Near its outer end a manipulator's lower link changes from two bars to one narrow pivot. I need the pair of side members that bridge the change.

Measure from the pivot's axis. The pivot housing is a steel cylinder 70 mm in diameter and 110 mm long. Behind it, a 50 mm square hollow cross-member with a 3 mm wall lies parallel to the pivot, its near face 225 mm back. The members stand upright, with inner faces 38 mm either side of the link's centre. A fork with inner faces 120 mm apart swings round the pivot housing, so nothing may come near it.

The pair carries 22 kN along the link, in push or pull as the arm folds. Quantity: 300 a year. Indoors.

Each member takes about 11 kN straight along its length, so a flat plate is enough. It is 8 mm S355, laser-cut and welded at both ends. At the narrow end it is 50 mm high: 11,000 N / 400 mm² is 28 MPa.

That 50 mm matches the square cross-member's face. Towards the pivot the plate grows to 60 mm, for a longer weld on the housing. Its end is a hollow of 35 mm radius that fits the 70 mm cylinder over the plate's full height, so push goes through contact as well as weld.

With 8 mm plates the outside is 92 mm wide, which leaves 14 mm to each side of the fork. Both members are the same flat piece, with no left or right hand.

The model, in FreeCAD:

```python
"""Link nose."""

import FreeCAD as App
import Part
from FreeCAD import Vector

LINK = 1500
BOSS_END_D = 70
BAR_H = 50
YOKE_X = 1250
NOSE_T = 8
NOSE_H = 60

back = YOKE_X + BAR_H / 2 - LINK
outline = Part.makePolygon([
    Vector(back, -BAR_H / 2, 0),
    Vector(-BOSS_END_D / 2, -NOSE_H / 2, 0),
    Vector(0, -NOSE_H / 2, 0),
    Vector(0, NOSE_H / 2, 0),
    Vector(-BOSS_END_D / 2, NOSE_H / 2, 0),
    Vector(back, BAR_H / 2, 0),
    Vector(back, -BAR_H / 2, 0),
])
part = Part.Face(outline).extrude(Vector(0, 0, NOSE_T))
part = part.cut(Part.makeCylinder(BOSS_END_D / 2, NOSE_T))

result = part
Part.show(result)
```
